- Upright of a desktop milling machine, with the vertical axis on its front and a control box on its back.
- Datum: centre of the foot, on the base plate's top face.
- Base plate: M8 screws on a 30 mm square, reaching up 19 mm; two 5 mm pins at 24 mm in front of and behind the centre, 8 mm proud.
- Vertical axis: bears on a front face 30 mm from the centre and on the left side, also at 30 mm. Its M6 screws are at x ±15, heights 148 and 288.
- Control box: M6 screws in the back at x ±15, heights 81 and 269.
- A motor plate overhangs the top at height 301.
- Load: 100 N backwards at up to 162 mm above the foot. The vertical travel of 55 mm must stay square to the base.
- One column per year.

Eight M6 screws meet this part at x ±15, on two faces. A stock 60 x 60 mm profile in 6063-T6 has 8 mm slots exactly there, so slot nuts take them at any height and the faces need no machining.

It is 299 mm long, which leaves 2 mm under the motor plate. A sawn end is not square enough: 0.1 mm of error across the 60 mm foot would lean the travel by 0.09 mm. The foot is therefore milled after sawing, and the pin holes are reamed in the same set-up. They are 5.02 mm wide and 9 mm deep, in the solid web between the slots.

The four cores are tapped M8, 24 mm deep. The push makes 16.2 N m at the foot, so each front screw takes 16.2 N m / (2 x 45 mm) = 180 N.

CAD program (build123d, mm):

```python
"""Column."""

from build123d import *

UP = (0, 0, 1)
DOWN = (0, 0, -1)
SIDES = (-1, 1)
POINT = 0.3  # height of a 118 degree drill point over its diameter
COLUMN_DOWEL = (5, 16)
BASE_DOWEL_DEPTH = 8
COLUMN_DOWEL_Y = 24
PRESS = 0.02
COLUMN_W, COLUMN_H, COLUMN_FRONT, SLOT_X, COLUMN_CORE_D, COLUMN_VOID = 60, 299, 126, 15, 6.8, 18
COLUMN_Y = COLUMN_FRONT + COLUMN_W / 2
SLOT = [(4.1, 0), (4.1, 2.2), (8.25, 2.2), (8.25, 4.6), (3.9, 9)]  # half width, depth


def grid(pitch_x, pitch_y, middle=(0, 0)):
    return [(middle[0] + s * pitch_x / 2, middle[1] + t * pitch_y / 2) for s in SIDES for t in SIDES]


def seat(point, way=UP):
    """The place of a screw whose head faces that way."""
    return Plane(point, z_dir=way).location


def prism(corners, z, mode=Mode.ADD, on=Plane.XY):
    """A polygon extruded from z[0] to z[1]; a corner's third number rounds it."""
    with BuildSketch(on.offset(z[0])) as outline:
        Polygon(*[c[:2] for c in corners], align=None)
        for c in corners:
            if len(c) == 3:
                fillet(outline.vertices().sort_by_distance((*c[:2], 0))[0], c[2])
    extrude(outline.sketch, amount=z[1] - z[0], dir=on.z_dir, mode=mode)


def disc(d, z, at=((0, 0),), mode=Mode.ADD, on=Plane.XY):
    with BuildSketch(on.offset(z[0])) as outline:
        with Locations(*at):
            Circle(d / 2)
    extrude(outline.sketch, amount=z[1] - z[0], dir=on.z_dir, mode=mode)


def turned(profile, mode=Mode.ADD):
    """A closed profile of (diameter, z), revolved about z."""
    with BuildSketch(Plane.XZ) as half:
        Polygon(*[(d / 2, z) for d, z in profile], align=None)
    return revolve(half.sketch, Axis.Z, mode=mode)


def holes(steps, points, face=UP):
    """Holes of (diameter, depth) steps, at points of a face that looks that way."""
    profile = [(0, 0), *[(d, -depth) for d, depth in steps]]
    cutter = turned(profile + ([(0, profile[-1][1])] if steps[-1][0] else []), Mode.PRIVATE)
    with Locations(*[seat(p, face) for p in points]):
        add(cutter, mode=Mode.SUBTRACT)


def through(d, depth):
    return [(d, 0), (d, depth)]


def blind(d, depth):
    return [(d, 0), (d, depth), (0, depth + POINT * d)]


def dowel_seat(d, depth, fit=-PRESS):
    """A reamed hole for a dowel that goes in so deep; it is tight unless fit gives it play."""
    return blind(d + fit, depth + 1)


COLUMN_DOWELS = [(0, COLUMN_Y + s * COLUMN_DOWEL_Y) for s in SIDES]


def at_height(points, z):
    return [(x, y, z) for x, y in points]


def column_outline():
    half, corner = COLUMN_W / 2, 1
    notch = [(-w, depth) for w, depth in SLOT] + list(reversed(SLOT))
    side = [(corner - half, -half), *[(s * SLOT_X + w, depth - half) for s in SIDES for w, depth in notch], (half - corner, -half)]
    return [p for c, s in ((1, 0), (0, 1), (-1, 0), (0, -1)) for p in [(c * x - s * y, s * x + c * y) for x, y in side]]


def column_void():
    """The cross-shaped hollow between the four cores."""
    arm = [(COLUMN_VOID, -8), (COLUMN_VOID, 8), (12, 8), (8, 12)]
    return [p for c, s in ((1, 0), (0, 1), (-1, 0), (0, -1)) for p in [(c * x - s * y, s * x + c * y) for x, y in arm]]


cores = grid(2 * SLOT_X, 2 * SLOT_X)
with BuildPart() as part:
    prism(column_outline(), (0, COLUMN_H))
    prism(column_void(), (0, COLUMN_H), Mode.SUBTRACT)
    disc(COLUMN_CORE_D, (0, COLUMN_H), cores, Mode.SUBTRACT)
    holes(through(8, 24), at_height(cores, 0), DOWN)
    holes(dowel_seat(COLUMN_DOWEL[0], COLUMN_DOWEL[1] - BASE_DOWEL_DEPTH, PRESS), [(x, y - COLUMN_Y, 0) for x, y in COLUMN_DOWELS], DOWN)

result = part.part
```
